At the front of a handheld wire stripper, a cap closes the guard, guides copper wire of 0.3 to 3.0 mm onto the tool's axis and lets the user watch it enter. It fits the guard's M24 x 1 outer thread, which runs from the guard's front end to a 27 mm shoulder 3.5 mm behind; three blades spin round the axis from 3.9 mm behind that end, and a 12 mm finger must not reach them. The wire is drawn out with up to 20 N, perhaps at an angle, so the cap may take as much sideways; the bench is indoors and dusty, and 5,000 caps are needed a year.

The user has to see the wire go in, so the cap is clear polycarbonate, injection moulded. An unscrewing core forms its M24 x 1 thread. A smooth, round cap would turn with that core, so twelve lengthwise flutes, 1.5 mm wide and 0.5 mm deep, hold it in the cavity and give the fingers a grip too. They run the skirt's whole length at the slope of its side, so the cap still slides out of the cavity, and leave at least 0.9 mm outside the thread. Their floors are round, since polycarbonate cracks from sharp corners.

A funnel narrows from 10 mm to 3.5 mm over 3 mm of depth, so a thin wire needn't be aimed exactly. A straight land 1 mm long follows, which leaves 0.5 mm of play for the thickest wire. Even the funnel's mouth is smaller than a 12 mm finger.

The funnel's back ends 2.4 mm behind the guard's front end, 1.5 mm short of the blades. Its outside follows the cone, which keeps the wall near the 1.6 mm of the front face and avoids a thick lump that would sink.

The skirt is 27 mm across, flush with the guard, which leaves 1.5 mm outside the thread between the flutes. It stops 0.1 mm short of the shoulder, so the cap seats on the guard's front end. The outer front edge is rounded to 0.8 mm.

CAD program (OpenSCAD, mm):

```openscad
// Nose cap. x runs backward from its front face; the guard's front end lies at x = CAP_WALL.

$fn = 96;

CAP_L = 5;
CAP_WALL = 1.6;
CAP_THREAD = 24;
WIRE_HOLE = 3.5;
FUNNEL_D = 10;
FUNNEL_L = 4;
GUARD_TIP_R = 13.5;
EDGE_R = 0.8;
FLUTES = 12;
FLUTE_D = 1.6;
FLUTE_DEPTH = 0.5;

// A round body about x, from its outline (x, r).
module turned(points) {
    rotate([0, 90, 0])
        rotate_extrude()
            polygon([for (p = points) [p[1], p[0]]]);
}

// The rounded front edge, tangent to the face and to the slightly conical side.
side_angle = atan(0.1 / CAP_L);
edge_centre = GUARD_TIP_R - 0.1 + EDGE_R * tan(side_angle) - EDGE_R / cos(side_angle);
edge_steps = 24;
front_edge = [
    for (i = [0 : edge_steps])
        let (a = 180 - i * (90 - side_angle) / edge_steps)
            [EDGE_R + EDGE_R * cos(a), edge_centre + EDGE_R * sin(a)]
];

difference() {
    turned(concat(
        [[0, FUNNEL_D / 2]],
        front_edge,
        [
            [CAP_L, GUARD_TIP_R],
            [CAP_L, CAP_THREAD / 2],
            [CAP_WALL, CAP_THREAD / 2],
            [CAP_WALL, FUNNEL_D / 2 + 0.7],
            [FUNNEL_L, WIRE_HOLE / 2 + 1.3],
            [FUNNEL_L, WIRE_HOLE / 2],
            [FUNNEL_L - 1, WIRE_HOLE / 2]
        ]
    ));

    // Flutes hold the cap against the unscrewing core; they slope with the side, for draft.
    for (i = [0 : FLUTES - 1])
        rotate([i * 360 / FLUTES, 0, 0])
            translate([CAP_L, 0, GUARD_TIP_R - FLUTE_DEPTH + FLUTE_D / 2])
                rotate([0, 90 - side_angle, 0])
                    cylinder(d = FLUTE_D, h = 3 * CAP_L, center = true);
}
```
